Two small shafts in a robot's wrist, both 8 mm, each need a fixed distance between a ball bearing and the part next to it. One neighbour is a belt pulley, the other a mitre gear on its shim. The same part must serve both places.

- Distance between the facing sides: 3.7 mm in both.
- Bearing inner rings: 11.5 mm across at the pulley, 12.5 mm at the gear. The seals beyond them stand still and mustn't be touched.
- Shim at the gear: 12 mm outside.
- Push along the shaft: up to 30 N, from the gear.
- Speed: up to 4,650 rpm, turning with the shaft.

600 a year, two to a robot.

This is a plain ring whose length is the only critical size, since it has to fill the same gap in both places. It is turned and drilled from C45 bar, then faced to 3.7 mm.

The outside is 11 mm, under the smaller inner ring's 11.5, so the ring presses on the turning part of either bearing and stays off the seals. The hole is 8.2 mm and slips over the shaft with 0.1 mm all round.

That leaves a wall of 1.4 mm and an end face of 42 mm². The gear's 30 N presses it with less than 1 MPa, so strength doesn't matter; steel keeps the faces from wearing. With both ends alike, it can't be fitted the wrong way round.

The model, in FreeCAD:

```python
"""Shaft spacer."""

import FreeCAD as App
import Part
from FreeCAD import Vector

SERVO_REACH = 25
BELT_WIDE = 6
PULLEY_HUB, PULLEY_RIM, PULLEY_PLAY = 6, 1, 1.3
MOTOR_Y = 50
TRUNNION_Y = -36
TRUNNION_OUT = 20
SHAFT_COLLAR = 11

PULLEY_FROM = MOTOR_Y + SERVO_REACH - PULLEY_HUB - BELT_WIDE - PULLEY_PLAY - 2 * PULLEY_RIM
SMALL_BORE = 8
CROSS_OUTER = TRUNNION_OUT - TRUNNION_Y
SPACER_L = PULLEY_FROM - CROSS_OUTER  # one spacer lies behind the cross shaft's pulley, one behind the J6 gear

part = Part.makeCylinder(SHAFT_COLLAR / 2, SPACER_L)
bore = Part.makeCylinder(SMALL_BORE / 2 + 0.1, SPACER_L + 2, Vector(0, 0, -1))

result = part.cut(bore)
Part.show(result)
```
